A plastic robot wheel is moulded round this hub, which ties it to a gearmotor shaft and must come off again with hand tools. The shaft is 4 mm with a flat, 3.5 mm across. Taking the wheel's middle plane as zero and outboard as plus, the shaft ends at +4 mm and its flat starts at −8 mm. The wheel's web is 3 mm thick, its boss ends at +4 mm, and its closed rim, 66.4 mm across, covers ±3 mm. The tyre, stretched over the rim by hand, covers ±5.75 mm. Motor screw heads stand at −11.4 mm. Peak torque is 0.45 N m in both directions. The hub may lie at any angle in the mould. 400 a year.

Plastic threads would strip under a set screw, so the hub is turned from free-cutting steel, with a reamed 4 mm bore.

The wheel grips a 7 mm seat. At 0.45 N m its surface carries 0.45 / 0.0035 = 129 N, so it is knurled against turning, and a groove 1.5 mm wide and 0.5 mm deep keeps the wheel from sliding off.

Inboard of the web an 11 mm collar, 6 mm long, takes an M3 set screw on the shaft's flat. The screw's axis is at −4.8 mm, so its hole starts 0.3 mm outside the rim's edge. Screw and key pass beside the rim at whatever angle the hub was moulded in. The tyre would stand in their way, so it goes on after the screw is tightened and is pulled off before the screw is loosened. The collar ends at −7.5 mm, 3.9 mm short of the motor's screw heads.

The model, in CadQuery:

```python
"""Wheel hub. Its knurled and grooved seat lies in the wheel; the reamed bore takes the 4 mm D shaft, and a set screw bears on the flat. The knurl is not drawn."""

import cadquery as cq

RIM_W = 6
WEB_T = 3
BOSS_TOP = 4
COLLAR_D, COLLAR_L, SEAT_D, GROOVE_D, GROOVE_W, HUB_EDGE = 11, 6, 7, 6, 1.5, 0.3  # the steel hub
COLLAR_END = -WEB_T / 2 - COLLAR_L
SET_SCREW_Z = -RIM_W / 2 - 1.8  # screw and key pass beside the rim, at whatever angle the hub was moulded in
SHAFT_D = 4

groove = cq.Workplane("XY").circle(COLLAR_D / 2).circle(GROOVE_D / 2).extrude(GROOVE_W)
set_screw = cq.Workplane("YZ", origin=(0, 0, SET_SCREW_Z)).circle(3 / 2).extrude(COLLAR_D)

hub = (
    cq.Workplane("XY", origin=(0, 0, COLLAR_END))
    .circle(COLLAR_D / 2)
    .extrude(COLLAR_L)
    .faces(">Z")
    .workplane()
    .circle(SEAT_D / 2)
    .extrude(WEB_T / 2 + BOSS_TOP)
    .faces(">Z")
    .workplane()
    .hole(SHAFT_D)
    .faces("<Z")
    .edges()
    .chamfer(HUB_EDGE)
    .cut(groove)
    .cut(set_screw)
)

result = hub
```
